Where a tap switch's 25 mm shaft passes up through a 12 mm steel deck, it needs a bearing and an oil seal. The part asked for houses both and fills the deck's opening, tight against oil.

Measured down from the deck's top face, the seal, 25 × 40 × 7 mm, lies from 9 to 16 mm, and the ball bearing, 25 × 47 × 12 mm, from 18 to 30 mm. Switch oil below can reach 1.1 bar; the space above must stay dry. For service the deck is lifted off while the bearing stays on the shaft. The shaft must run true to a centring groove in the deck's underside. A wheel turns 7 mm above the deck, and a 50 mm collar on the shaft comes up to 35 mm below its top. Quantity: 100 a year.

Both seats open downward. Oil pressure then pushes the seal against its shoulder, with 0.11 × π/4 × (40² − 25²) = 84 N, and the deck can rise off the bearing.

The boss is turned from S235 bar, 70 mm in diameter and 30 mm high. It ends flush with the deck under the wheel, and 5 mm above the shaft's collar. The bearing seat is 47 mm wide and 12.5 mm deep, which leaves 0.5 mm of end float. Above it a 40 mm seat takes the seal. A 28 mm hole clears the shaft by 1.5 mm all round.

The 11.5 mm wall round the bearing resists pulling out of round, but welding will still move it. The seats are therefore bored to size after welding, in one set-up with the deck's groove, which ties the two axes together. Chamfers at both mouths lead bearing and seal in.

The part in build123d (millimetres):

```python
"""Column boss."""

from functools import cache
from build123d import *

EDGE = 1
COLUMN_BOSS_D = 70
COLUMN_BOSS_H = 30
BEARING_W = 12
SEAL_W = 7
COLUMN_SHAFT_D = 25
COLUMN_SEAT_D = 47
SEAL_D = 40
BOSS_LIP = 2
END_FLOAT = 0.5


def post(d, z0, z1, at=(0, 0), mode=Mode.ADD):
    """Adds a round boss along z to the open part, or cuts a bore."""
    with Locations((*at, (z0 + z1) / 2)):
        Cylinder(d / 2, abs(z1 - z0), mode=mode)


def bore(d, z0, z1, at=(0, 0)):
    post(d, z0, z1, at, Mode.SUBTRACT)


def break_edges(part, *rims, size=EDGE):
    """Chamfers the round edges at (diameter, z) of the open part."""
    rounds = part.edges().filter_by(GeomType.CIRCLE)
    chamfer([e for e in rounds for d, z in rims if abs(2 * e.radius - d) < 0.001 and abs(e.arc_center.Z - z) < 0.001], size)


COLUMN_BOSS_SEATS = [(COLUMN_SEAT_D, BEARING_W + END_FLOAT), (SEAL_D, BEARING_W + BOSS_LIP + SEAL_W)]  # diameters and depths


@cache
def make_column_boss():
    """Seal and bearing enter from below: the oil presses the seal on its shoulder, and the deck lifts off the bearing."""
    with BuildPart() as part:
        post(COLUMN_BOSS_D, -COLUMN_BOSS_H, 0)
        for d, depth in COLUMN_BOSS_SEATS:
            bore(d, -COLUMN_BOSS_H, depth - COLUMN_BOSS_H)
        bore(COLUMN_SHAFT_D + 3, -COLUMN_BOSS_H, 0)
        break_edges(part, (COLUMN_SEAT_D, -COLUMN_BOSS_H), (SEAL_D, BEARING_W + END_FLOAT - COLUMN_BOSS_H))
    return part.part


result = make_column_boss()
```
